This plate is the chassis floor of a 64 kg indoor robot that can hold 3 kg more in each hand, 50 a year. From the centre between the wheels (x left, y back, mm) it takes M6 screws of the axle clamps at (±197±11, ±164±17) and of the mast feet at (±84, -30/33/96), which bring about 120 N m; M5 of the battery strap at (±164, 213); M4 of electric units at (-156/-24, -212), (95, -263/-151), (-158, -48/64), (20, -260.5/-149.5) and (-142/-14/5/63/81/139, -122); M3 of boards at (124/192, -31/62/109) and (-200/-132, 78/114); and M5 from below into cover posts at (±164, -112/188) and (±110, 60/100). Tyres 150 across start at x = ±225; skirts end at y = -292 and 257, x = ±245, and ±202 between the wheels; two 43 mm pulleys at (0, 47) and (0, -18) are changed from below, and cooling air enters at the nose.

Nearly everything screws down from above, so the plate itself must hold threads. I take 6 mm S235: an M6 then has one diameter of thread, and no nuts hang under the floor. Its roughly 11 kg lies low, which helps against tipping.

It is one flat laser-cut piece, and the outline follows the outer faces of the skirts that are welded on it. The wheel wells are cut in to x = 220, 5 mm from the tyres. The front ones are 160 long for a 150 mm wheel, and the rear ones stay open to the tail. The threads are tapped after welding, so that heat does not spoil them.

A 60 × 112 opening leaves 2 mm beyond the pulleys at each end, with four M4 threads round it for a lid. Twelve slots of 14 × 6 mm under the nose let the air in. The cover posts get plain 5.5 mm holes, since their screws come from below.

The part in CadQuery (millimetres):

```python
"""Floor plate. Carries everything.

x and y start at the centre between the wheels, z at the ground, 50 below the plate.
"""

import math
import cadquery as cq

CLEAR = {2: 2.4, 2.5: 2.9, 3: 3.4, 4: 4.5, 5: 5.5, 6: 6.6, 8: 9}
AXLE_Y = 164
FLOOR_Z, FLOOR_T = 50, 6
FLOOR_TOP = FLOOR_Z + FLOOR_T
SKIRT_T = 2
SKIRT_R = 40
SKIRT_CORNER = 17
WELL_X, WELL_HALF = 220, 80  # wheel wells in the floor
FRONT_SKIRT = [(180, -291), (243, -267), (243, -244)]  # middle of the sheet, left half
SIDE_SKIRT = [(201, 42), (244, 79)]
REAR_SKIRT = [(170, 256), (219, 245)]
CLAMP_X = 197
CLAMP_HOLES = (22, 34)
POSTS = [(side * x, y) for side in (-1, 1) for x, y in [(164, -112), (110, 60), (110, 100), (164, 188)]]
BATTERY = ((0, 174), (300, 108, 128))
STRAP_FOOT = 22
COMPUTER = ((-90, -212), (120, 104, 56))
WHEEL_DRIVERS = [(middle, (80, 100, 32)) for middle in ((95, -207), (-158, 8))]  # left and right
SAFETY_RELAY = ((20, -205), (23, 99, 114))
LIFT_DRIVER = ((-78, -122), (116, 44, 76))
CONTACTORS = [((x, -122), (46, 40, 52)) for x in (110, 34)]  # for all drives, and behind it for the arms
FOOT_LUG = 12
POWER_BOARD = ((158, 39), (78, 150))
POWER_HOLES = [(x, y) for x in (-34, 34) for y in (-70, 23, 70)]
BRAKE_BOARD, BRAKE_HOLES = ((-166, 96), (76, 44)), [(x, y) for x in (-34, 34) for y in (-18, 18)]
INLETS = [side * x for side in (-1, 1) for x in (6, 18, 62, 74, 86, 98)]  # air slots in the floor, under the nose
MAST_W = 120
GUSSET_FOOT = 36
GUSSET_FEET = (-30, 33, 96)
SCREW_Y = 47
BELT_CENTRES = 65
BELT_Y = SCREW_Y - BELT_CENTRES / 2
HATCH = (60, 112)
HATCH_HOLES = (72, 80)


def corners_of(size, centre=(0, 0)):
    return [(centre[0] + i * size[0] / 2, centre[1] + k * size[1] / 2) for i in (-1, 1) for k in (-1, 1)]


def both_sides(half):
    """A run of points from right to left, from its left half."""
    return [(-x, y) for x, y in reversed(half) if x] + list(half)


def beside(path, offset):
    """A path moved to its right."""
    ways = [math.atan2(b[1] - a[1], b[0] - a[0]) for a, b in zip(path, path[1:])]
    turns = [0, *((b - a + math.pi) % math.tau - math.pi for a, b in zip(ways, ways[1:])), 0]
    mitres = [(way + turn / 2, offset / math.cos(turn / 2)) for way, turn in zip(ways[:1] + ways, turns)]
    return [(p[0] + far * math.sin(a), p[1] - far * math.cos(a)) for p, (a, far) in zip(path, mitres)]


FRONT_PATH, REAR_PATH = both_sides(FRONT_SKIRT), both_sides(REAR_SKIRT)
SIDE_PATH = [(x, -y) for x, y in reversed(SIDE_SKIRT)] + SIDE_SKIRT
AXLES = [(x, y) for x in (-1, 1) for y in (-AXLE_Y, AXLE_Y)]
GUSSET_FOOT_X = MAST_W / 2 + GUSSET_FOOT - 12
STRAP_HOLES = [(side * (BATTERY[1][0] / 2 + STRAP_FOOT / 2 + 3), BATTERY[0][1] + 39) for side in (-1, 1)]


def lugs_of(case):
    """The two holes of a case, on its longer axis."""
    (x, y), (w, d, _) = case
    return [(x + k * (w + FOOT_LUG) / 2, y) if w > d else (x, y + k * (d + FOOT_LUG) / 2) for k in (-1, 1)]


def board_posts():
    return [(x0 + x, y0 + y) for ((x0, y0), _), points in ((POWER_BOARD, POWER_HOLES), (BRAKE_BOARD, BRAKE_HOLES)) for x, y in points]


def well(y):
    return [(WELL_X, y - WELL_HALF, 6), (WELL_X, y + WELL_HALF, 6)]


# a point's third number rounds its corner
front, side, rear = (beside(path, SKIRT_T / 2) for path in (FRONT_PATH, SIDE_PATH, REAR_PATH[::-1]))
half = [(*front[3], SKIRT_R + 1), (*front[4], SKIRT_CORNER + 1), front[5], *well(-AXLE_Y), (side[0][0], WELL_HALF - AXLE_Y), side[0], (*side[1], SKIRT_R - 1)]
half += [(*side[2], SKIRT_R - 1), side[3], (side[3][0], AXLE_Y - WELL_HALF), well(AXLE_Y)[0], (WELL_X, rear[0][1]), (*rear[1], SKIRT_R + 1)]
outline = half + [(-x, *rest) for x, *rest in reversed(half)]

plate = cq.Workplane("XY", origin=(0, 0, FLOOR_Z)).polyline([p[:2] for p in outline]).close().extrude(FLOOR_T)
for x, y, *radius in outline:
    if radius:
        corner = cq.selectors.NearestToPointSelector((x, y, FLOOR_Z + FLOOR_T / 2))
        plate = plate.edges(corner).fillet(radius[0])

plate = (
    plate.faces(">Z")
    .workplane(origin=(0, 0, FLOOR_TOP))
    .pushPoints([p for x, y in AXLES for p in corners_of(CLAMP_HOLES, (x * CLAMP_X, y))])
    .hole(6)
    .pushPoints([(x * GUSSET_FOOT_X, y) for x in (-1, 1) for y in GUSSET_FEET])
    .hole(6)
    .pushPoints(STRAP_HOLES)
    .hole(5)
    .pushPoints([p for case in (COMPUTER, *WHEEL_DRIVERS, LIFT_DRIVER, *CONTACTORS, SAFETY_RELAY) for p in lugs_of(case)])
    .hole(4)
    .pushPoints(board_posts())
    .hole(3)
    .pushPoints(POSTS)
    .hole(CLEAR[5])
    .pushPoints(corners_of(HATCH_HOLES, (0, BELT_Y)))
    .hole(4)
    .pushPoints([(x, FRONT_SKIRT[0][1] + 13) for x in INLETS])
    .slot2D(14, 6, 90)
    .cutThruAll()
)

hatch = cq.Workplane("XY", origin=(0, BELT_Y, FLOOR_Z)).rect(*HATCH).extrude(FLOOR_T).edges("|Z").fillet(20)

result = plate.cut(hatch)
```
